Two sweeping rollers lie end to end under a pool cleaner. Between them, this part bears the inner ends of both shafts and ties them to the chassis. One serves the front pair, one the rear.

Datum: the rollers' axis, on the middle plane; x towards the chassis, y up.
- Shafts: 6 mm steel journals, from 0.3 to 4.8 each side of the middle, up to 115 rpm in water with grit.
- Rollers: ends 1.5 from the middle, 58 mm diameter with soft fins out to 84.2 mm, recessed 45 mm wide to 5.5 from the middle.
- Chassis: a wall that leans from x 44.1 at y −10 to x 44.3 at its lower edge, and a floor with its underside at y −23.9. At the front the foot lies in a pocket of the floor, 25 wide and 2.2 mm deep, that ends at x 63.5. The floor is cored for 3.5 mm screws at x 56, 7.5 each side of the middle.
- Stay above y −29.

Worst loads from both shafts together: 34 N towards the chassis with 31 N down, or the reverse; at the rear, 28 N away from the chassis. 40,000 a year.

Bearing and bracket are one piece here, so the material must run on wet steel and also bend without breaking: acetal. The 6.3 mm bore sits in a hub 9 mm long, which reaches into the rollers' recesses. The disc between the rollers is 2 mm thick, leaving 0.5 mm each side. At 60 mm it would cover their ends but for the fins, but would reach y −30, 1 mm below the limit. So it is 57.8 mm: it stops at y −28.9, and bares only the outermost 0.1 mm of the rollers' ends.

The foot wraps the chassis's lower edge as a knee, 24 wide and 3.9 mm thick, and rises 14 mm up the wall. The wall stands about 1 mm off and does not back it when the shafts push that way: the 31 N down has the longer lever, turns the knee away from the wall and bends the foot by 31 N × 52 mm − 34 N × 26 mm = 0.73 N m. Reversed, this load presses the foot against the floor. The rear load bends the foot as much, by 28 N × 26 mm = 0.73 N m. Just before the screw heads, where the sides thin to 2.6 mm, the section modulus is about 30 mm³, so the stress is 25 MPa, under half of acetal's yield.

The mould parts in the middle of the disc. The screw holes are slots open to the sides, so no slides are needed.

The model, in build123d:

```python
"""Divider. The dark disc between two rollers: it bears both shafts, and its foot is screwed under the floor. x points to the chassis, y up."""

import math
from build123d import *

WALL = 2.5
FINE = 0.6  # degrees, on the hub and the foot; the bore is straight
SEAM = 0.3  # gap between neighbouring mouldings
SIDES = (1, -1)
MEDIUM = (2.8, 3.9, 7.0)  # 3.5 mm
TRACK_PITCH = 10
DRIVE_TEETH, REAR_TEETH = 42, 21
BELT, BELT_INSIDE = 3, 2  # thickness, and how much of it lies inside the pitch line
CLEAT_H = 3.5
DRIVE_R, REAR_R = (n * TRACK_PITCH / math.tau for n in (DRIVE_TEETH, REAR_TEETH))
AXLE_Z, REAR_Z = (r + BELT - BELT_INSIDE + CLEAT_H for r in (DRIVE_R, REAR_R))
PLAY = 0.3  # of wet bearings, on the diameter
SHAFT_TIP = 6
DIVIDER_R, DIVIDER_T, DIVIDER_HUB = 28.9, 2, 9  # the disc must stay above y = -29
FLOOR_Z = 14  # underside of the chassis
FOOT_REACH, FOOT_DROP, FOOT_HOLE_X = 56, REAR_Z - FLOOR_Z, 7.5  # the divider's foot under the floor, from the roller's axis
FOOT_W, KNEE_T, KNEE_RISE, HEAD_ROOM = 24, 3.9, 14, 3.8  # the foot runs on round the floor's edge as a knee, and is thinner only round its screws' heads
TUNNEL_R = 43.5


def tan(degrees):
    return math.tan(math.radians(degrees))


def oblong(u0, u1, v0, v1, r=0.0):
    return [(u0, v0, r), (u1, v0, r), (u1, v1, r), (u0, v1, r)]


def outline(corners, inset=0.0):
    """A closed wire through corners (u, v) or (u, v, radius), moved inward by inset."""
    if sum(a[0] * b[1] - a[1] * b[0] for a, b in zip(corners, [*corners[1:], corners[0]])) < 0:
        corners = corners[::-1]
    arcs = []
    for a, p, b in zip([corners[-1], *corners], corners, [*corners[1:], corners[0]]):
        u, v = Vector(p[0] - a[0], p[1] - a[1]).normalized(), Vector(b[0] - p[0], b[1] - p[1]).normalized()
        turn = math.atan2(u.cross(v).Z, u.dot(v))
        inward = Vector(-(u + v).Y, (u + v).X).normalized() / math.cos(turn / 2)
        corner = Vector(p[0], p[1]) + inward * inset
        r = max(p[2] - math.copysign(1, turn) * inset, 0.3) if len(p) > 2 and p[2] else 0
        reach = r * abs(math.tan(turn / 2))
        arcs.append((corner - u * reach, corner + inward * math.copysign(r, turn) * (1 - math.cos(turn / 2)), corner + v * reach))
    edges = []
    for arc, following in zip(arcs, [*arcs[1:], arcs[0]]):
        if (arc[0] - arc[2]).length > 1e-6:
            edges.append(Edge.make_three_point_arc(*arc))
        edges.append(Edge.make_line(arc[2], following[0]))
    return Wire(edges)


def prism(corners, start, end, draft=0.0, inset=0.0, on=Plane.XY):
    """The outline drawn from height start to end above a plane, narrowing on its way by the draft."""
    first = Pos(0, 0, start) * outline(corners, inset)
    if not draft:
        return on * Solid.extrude(Face(first), (0, 0, end - start))
    return on * Solid.make_loft([first, Pos(0, 0, end) * outline(corners, inset + abs(end - start) * tan(draft))], ruled=True)


def peg(d, start, end, at=(0, 0), draft=FINE, on=Plane.XY):
    """A boss or core pin of diameter d at height start, narrowing towards end by the draft."""
    base, length = Plane((*at, start), x_dir=(1, 0, 0), z_dir=(0, 0, end - start)), abs(end - start)
    return on * (Solid.make_cone(d / 2, d / 2 - length * tan(draft), length, base) if draft else Solid.make_cylinder(d / 2, length, base))


wall, heel, top, sole = TUNNEL_R - SEAM, FOOT_REACH + 7, 0.03 - FOOT_DROP, -FOOT_DROP - KNEE_T
knee = [(wall, top + KNEE_RISE), (wall - 1.2, top + KNEE_RISE), (wall - KNEE_T, top + 4), (wall - KNEE_T, sole, 4), (FOOT_REACH - HEAD_ROOM, sole), (FOOT_REACH - HEAD_ROOM, top), (wall, top, 1)]
with BuildPart() as divider:
    with BuildSketch():
        Circle(DIVIDER_R)
        Polygon((10, 20), (wall - 0.6, 0), (wall - 0.6, sole + 1.5), (wall - KNEE_T, sole), (5, -DIVIDER_R + 1), align=None)
    extrude(amount=DIVIDER_T / 2, both=True)
    for s in SIDES:
        add(peg(12, 0, s * DIVIDER_HUB / 2))
        add([prism(shape, 0, s * FOOT_W / 2, FINE) for shape in (knee, oblong(FOOT_REACH - 7, heel, -FOOT_DROP - WALL - 0.1, top))])
        add(prism(oblong(FOOT_REACH - 7, heel, sole, top), 0, s * (FOOT_HOLE_X - HEAD_ROOM), FINE))
    Cylinder((SHAFT_TIP + PLAY) / 2, DIVIDER_HUB, mode=Mode.SUBTRACT)
    with BuildSketch(Plane.XZ.offset(FOOT_DROP - 1)):
        with Locations(*[(FOOT_REACH, s * (FOOT_HOLE_X + 4)) for s in SIDES]):
            SlotCenterToCenter(8, MEDIUM[1], rotation=90)
    extrude(amount=WALL + 2, mode=Mode.SUBTRACT)

result = divider.part
```
